Six a year are needed of the shaft on which a rover's suspension beam rocks, slowly and up to 30° each way. Measure from the beam's mounting face toward the body. The beam has a 30 mm pilot bore and six M6 screws on a 56 mm circle. The fixed block begins at 15 mm. In it sit a 6005 bearing from 18 to 30 mm and a 6205 from 72 to 87 mm, both of 25 mm bore, with a spacer between their inner rings. A KM5 locknut (M25 × 1.5) and an MB5 tab washer clamp them from the far end.

A 16 mm stop pin, pressed in at 36 mm radius, runs in a slot in the block. A magnet holder with an 8 mm stem, 5 mm long, sits in the shaft's end. At worst the shaft sees 495 N m of bending at the middle of the 6005, 1 kN of thrust, and 375 N m against the stop.

Bending decides the material. At the 6005 the shaft is 25 mm thick, so 495 N m gives 495,000 / (π × 25³ / 32) = 323 MPa. That is beyond 6061 aluminium, but about 60% of the yield of 42CrMo4 hardened and tempered as bar over 100 mm thick, 550 MPa.

Flange and shaft are one piece, turned from bar. Journal, shoulder and thread are cut in one chucking, so the bearings run true to the face that clamps them. A 31 mm collar from 14 to 18 mm touches only the inner ring of the 6005.

The flange is 14 mm thick, which leaves 1 mm to the block and gives the M6 screws a full thread. At 100 mm across it keeps 6 mm of steel outside the stop pin's hole. The stop's 375 N m is 10.4 kN at the pin, or 47 MPa on average in its seat.

The tail runs 11 mm past the 6205, for washer and nut. A 6 mm slot along it takes the washer's tongue, and an 8 mm hole in the end takes the magnet holder.

CAD program (build123d, mm):

```python
"""Pivot shaft. z = 0 lies on the beam's mounting face, and the body lies toward -z."""

import math
from build123d import *

FIT = 0.04
LEAD_IN = 0.5
PILOT_D, PILOT_H = 30, 3
BLOCK_L = 75
BLOCK_GAP = 15
PIVOT_D, COLLAR_D, PIVOT_SINK = 25, 31, 3  # both bearings lie PIVOT_SINK inside the block
PIVOT_FLANGE_D, PIVOT_FLANGE_T, PIVOT_PCD, PIVOT_SCREWS = 100, 14, 56, 6
PIVOT_TAIL = 11
TAB_ROOT_R = 10.5
TAB_SLOT_W = 6
HOLDER_STEM_D = 8
HOLDER_STEM_L = 5
STOP_R = 36
STOP_PIN_D = 16
DOWN = (Align.CENTER, Align.CENTER, Align.MAX)


def broken(corners):
    """The outline through corners (r, z); a third number chamfers that corner."""
    points = []
    for before, corner, after in zip(corners[-1:] + corners, corners, corners[1:] + corners[:1]):
        if len(corner) == 2:
            points.append(corner)
            continue
        for other in (before, after):
            share = corner[2] / math.dist(corner[:2], other[:2])
            points.append((corner[0] + (other[0] - corner[0]) * share, corner[1] + (other[1] - corner[1]) * share))
    return points


def half_section(corners):
    """The sketch that a round piece is revolved from."""
    with BuildSketch(Plane.XZ) as section:
        with BuildLine():
            Polyline(*broken(corners), close=True)
        make_face()
    return section.sketch


def drilled(d, depth):
    """A hole down from each current location."""
    Cylinder(d / 2, depth, align=DOWN, mode=Mode.SUBTRACT)


def facing(point, normal):
    """A location on a face, its z pointing out of the metal."""
    return Plane(point, z_dir=normal).location


BLOCK_BACK = -BLOCK_GAP - BLOCK_L
FIXED_BEARING_Z = BLOCK_BACK + PIVOT_SINK
PIVOT_END, TAB_SLOT_R = FIXED_BEARING_Z - PIVOT_TAIL, TAB_ROOT_R + 1.2
PIVOT_SHAFT_SECTION = [
    (0, PIVOT_END), (PIVOT_D / 2, PIVOT_END, 1), (PIVOT_D / 2, -BLOCK_GAP - PIVOT_SINK), (COLLAR_D / 2, -BLOCK_GAP - PIVOT_SINK), (COLLAR_D / 2, -PIVOT_FLANGE_T, 2),
    (PIVOT_FLANGE_D / 2, -PIVOT_FLANGE_T, LEAD_IN), (PIVOT_FLANGE_D / 2, 0, LEAD_IN), ((PILOT_D - FIT) / 2, 0), ((PILOT_D - FIT) / 2, PILOT_H, LEAD_IN), (0, PILOT_H)]

with BuildPart() as shaft:
    revolve(half_section(PIVOT_SHAFT_SECTION), Axis.Z)
    with PolarLocations(PIVOT_PCD / 2, PIVOT_SCREWS):
        drilled(6, PIVOT_FLANGE_T)
    with Locations((0, STOP_R)):
        drilled(STOP_PIN_D, PIVOT_FLANGE_T)
    with Locations(facing((0, 0, PIVOT_END), (0, 0, -1))):
        drilled(HOLDER_STEM_D, HOLDER_STEM_L + 1)
    with BuildSketch(Plane.XY.offset(PIVOT_END)):  # slot for the washer's tongue
        SlotCenterPoint((PIVOT_D / 2, 0), (TAB_SLOT_R, 0), TAB_SLOT_W)
    extrude(amount=PIVOT_TAIL + 1, mode=Mode.SUBTRACT)

result = shaft.part
```
